A palletizing robot's lift rails stand on a welded mast, which is machined on its own and then fixed to the robot's deck. This part is the mast's sole.

Datum: the robot's turning axis, x forward, y to the left; heights from the deck's milled seat.
1. The seat ends at x = -296 and y = ±246.
2. Two upright side plates, 20 thick, are welded on top. Their outer faces are at y = ±251 and they run forward to x = -205. A cross plate between them has its front face at x = -301.
3. Keep clear of two rubber buffers (x -235 to -190, y 15 to 65 on both sides), and of a belt pulley 96 across its belt, on an upright axis at x = -170, y = -180, from 8 above the seat. When the lift runs down onto its buffers, its carriage comes to 23 above the seat, at y 137 to 220 on both sides.
4. A runaway stop pulls the mast up with about 80 kN, on a line at about x = -165, where the arm's pivot and the lift's screw push the carriage up.
5. The mast must return to the same place whenever it is refitted.
6. 200 a year.

The sole has to do two jobs: hold 80 kN, and serve as the reference while the rails' seats are milled. I cut it from 25 mm S355 plate by laser. Welding pulls it out of flat, so only when the mast is welded do I face its underside, down to a thickness of 20, then tap and ream it. That leaves 3 mm under the lift's carriage at its lowest.

Its rear edge is straight and its front edge stepped. Between the buffers' outer ends and beyond, the strip is 66 deep and stops 7 mm behind them. Next to the pulley it grows to 86 and leaves 4 mm to the belt. Under the side plates it reaches their full front at x = -205.

Ten M12 threads go right through, so the screws come from below and nothing stands up among the moving parts. They don't share the pull evenly, for it passes ahead of them all and tips the mast back about the seat's rear end, with 80 kN x 131 mm = 10.5 kN m. If each screw's share grows with its distance from there, the front two, 70 mm away, take 10.5 kN m x 70 mm / 28,700 mm² = 26 kN each, and 26 kN on 84 mm² is 310 MPa. If only the six at y = 184 and further out held, it would be 42 kN. The screws must be of class 10.9; tightened to about 60 kN each, they keep the sole down. Eight of the ten lie at y = 151 or further out, near the side plates that bring the load.

Screws have play, so two reamed 10 mm dowel holes, 240 apart, fix the position. The same holes locate the mast on the milling fixture.

The part in FreeCAD (millimetres):

```python
"""Mast foot."""

import FreeCAD as App
import Part
from FreeCAD import Vector

LEAD_IN = 0.5
COLUMN_Y = (151, 231)
GUSSET_X = (-340, -205)
GUSSET_T = 20
MAST_FOOT_X, MAST_FOOT_Y, MAST_FOOT_T = (-308, -242, -222), (138, 205, 225), 20  # its heel, and the steps of its front edge round buffers and pulley
MAST_SCREWS, MAST_DOWEL = ((-226, 217), (-281, 217), (-236, 184), (-234, 151), (-254, 90)), (-275, 120)  # on each side


def both_hands(*points):
    return [(x, j * y) for x, y in points for j in (-1, 1)]


def drill(shape, spots, d, depth):
    """Holes in the part being built, each up from its spot on the underside."""
    return shape.cut([Part.makeCylinder(d / 2, depth, Vector(x, y, 0)) for x, y in spots])


def lead_in(shape, spots, d):
    return shape.cut([Part.makeCone(d / 2 + LEAD_IN, d / 2 - LEAD_IN, 2 * LEAD_IN, Vector(x, y, 0)) for x, y in spots])


def seat(shape, spots, d, depth):
    """A bored seat with its lead-in."""
    return lead_in(drill(shape, spots, d, depth), spots, d)


def plate(points, thickness):
    """A plate through (x, y) or (x, y, corner radius)."""
    corners = [Vector(p[0], p[1], 0) for p in points]
    shape = Part.Face(Part.makePolygon(corners + corners[:1])).extrude(Vector(0, 0, thickness))
    for x, y, radius in (p for p in points if len(p) == 3):
        middle = Vector(x, y, thickness / 2)
        shape = shape.makeFillet(radius, [e for e in shape.Edges if e.CenterOfMass.distanceToPoint(middle) < 0.001])
    return shape


MAST_SIDE = COLUMN_Y[1] + GUSSET_T


def make_mast_foot():
    (heel, middle, front), (inner, outer, toe) = MAST_FOOT_X, MAST_FOOT_Y
    half = [(middle, inner, 2), (front, inner, 6), (front, outer, 12), (GUSSET_X[1], toe), (GUSSET_X[1], MAST_SIDE), (heel, MAST_SIDE)]
    part = plate([*half, *[(x, -y, *radius) for x, y, *radius in half[::-1]]], MAST_FOOT_T)
    part = drill(part, both_hands(*MAST_SCREWS), 12, MAST_FOOT_T)
    return seat(part, both_hands(MAST_DOWEL), 10, MAST_FOOT_T)


result = make_mast_foot()
Part.show(result)
```
